- Drives a small throwing arm from a gearmotor: this gear turns 33° and back, the arm 52°.
- Datum: the gear's axis and the inner face of its teeth; z outward along the axis, in mm.
- Mating gear: 19 teeth, module 0.75, 20° pressure angle, 18.375 away, nylon, covering z 0 to 4.
- Brass hub, fixed in this part for good: a hexagon 10 across flats from z 0 to 4.5, with a round end, 8 in diameter, from z -1.3 to 0.
- The hub's M3 set screw lies radially at z 2, square to a flat of the hexagon, and is put in before the hub is fixed here. A 1.5 hex key must reach it with the gear in place.
- Before the motor is slid in, the gear must rest by itself in a round saddle of radius 6.75, below z 0, nearly on the axis.
- Housing: radius 13.5 round the axis, open above and on the side away from the mating gear. The key comes in on that side, with the arm on its stop.
- Torque: 0.093 N m at stall, up to 0.2 N m when the arm hits its stop.
- One a year.

The centre distance fixes the tooth count: 2 x 18.375 / 0.75 = 49 teeth in all, so this gear has 30. It is 24 mm over the tips and clears the housing by 1.5 mm.

At 0.2 N m the teeth carry 0.2 / 0.01125 = 18 N. Over a 4 mm face that bends a tooth to 18 / (4 x 0.75 x 0.36) = 17 MPa, which sintered PA12 stands. Each tooth is thinned by 0.12 mm, so that printed gears don't bind.

A hexagon pocket, 10.2 mm across flats, takes the hub. Its flats carry the torque, and glue only keeps the hub in.

A 13 mm boss, 1.3 mm high, rests in the saddle with 0.25 mm of play, close enough for the motor's shaft to find the hub.

A 2 mm radial hole admits the hex key. It breaks into a tooth gap nearly opposite the mesh, and with 33° of turn those teeth never engage.

The part in FreeCAD (millimetres):

```python
"""Motor gear. A hexagon pocket takes the brass hub; the boss rests in the frame's saddle until the motor's shaft lifts it."""

import math
import FreeCAD as App
import Part
from FreeCAD import Vector

SIDES = (1, -1)  # left, right


def polar(radius, degrees):
    return Vector(radius * math.cos(math.radians(degrees)), radius * math.sin(math.radians(degrees)), 0)


PLAY = 0.2  # printed pieces that push together
MODULE = 0.75
MOTOR_TEETH = 30
BACKLASH = 0.12
GEAR_W = 4
MOTOR_HUB_FLATS = 10
MOTOR_HUB_SPIGOT = 8
GEAR_BOSS = (13, 1.3)
KEY_HOLE_D = 2
KEY_HOLE_ANGLE = 15.5 * 360 / MOTOR_TEETH
GEAR_ROOM_R = 13.5


def spline(points):
    curve = Part.BSplineCurve()
    curve.interpolate(points)
    return curve.toShape()


def arc(radius, start, size):
    return Part.Arc(polar(radius, start), polar(radius, start + size / 2), polar(radius, start + size)).toShape()


def gear_outline(teeth):
    """Involute teeth, 20 degrees; one of them points along x."""
    pitch = MODULE * teeth / 2
    base, root, tip = pitch * math.cos(math.radians(20)), pitch - 1.25 * MODULE, pitch + MODULE

    def involute(radius):
        angle = math.acos(min(base / radius, 1))
        return math.degrees(math.tan(angle) - angle)

    def half_tooth(radius):
        return 90 / teeth - math.degrees(BACKLASH / 2 / pitch) + involute(pitch) - involute(radius)

    radii = [root + (tip - root) * k / 5 for k in range(6)]
    edges = []
    for k in range(teeth):
        middle, step = k * 360 / teeth, 360 / teeth
        left, right = [spline([polar(r, middle + side * half_tooth(r)) for r in radii]) for side in SIDES]
        edges += [
            right,
            arc(tip, middle - half_tooth(tip), 2 * half_tooth(tip)),
            left,
            arc(root, middle + half_tooth(root), step - 2 * half_tooth(root)),
        ]
    return Part.Face(Part.Wire(edges))


gear = gear_outline(MOTOR_TEETH).extrude(Vector(0, 0, GEAR_W))
boss_foot = Vector(0, 0, -GEAR_BOSS[1])
gear = gear.fuse(Part.makeCylinder(GEAR_BOSS[0] / 2, GEAR_BOSS[1], boss_foot)).removeSplitter()
gear = gear.cut(Part.makeCylinder((MOTOR_HUB_SPIGOT + PLAY) / 2, GEAR_BOSS[1], boss_foot))

corner_radius = (MOTOR_HUB_FLATS + PLAY) / 2 / math.cos(math.radians(30))
corners = [polar(corner_radius, KEY_HOLE_ANGLE - 90 + 60 * k) for k in range(6)]
pocket = Part.Face(Part.makePolygon(corners + corners[:1])).extrude(Vector(0, 0, GEAR_W))
gear = gear.cut(pocket)

key_hole = Part.makeCylinder(KEY_HOLE_D / 2, GEAR_ROOM_R)
key_hole.Placement = App.Placement(
    Vector(0, 0, GEAR_W / 2),
    App.Rotation(Vector(0, 0, 1), KEY_HOLE_ANGLE) * App.Rotation(Vector(0, 1, 0), 90),
)
gear = gear.cut(key_hole)

result = gear
Part.show(result)
```
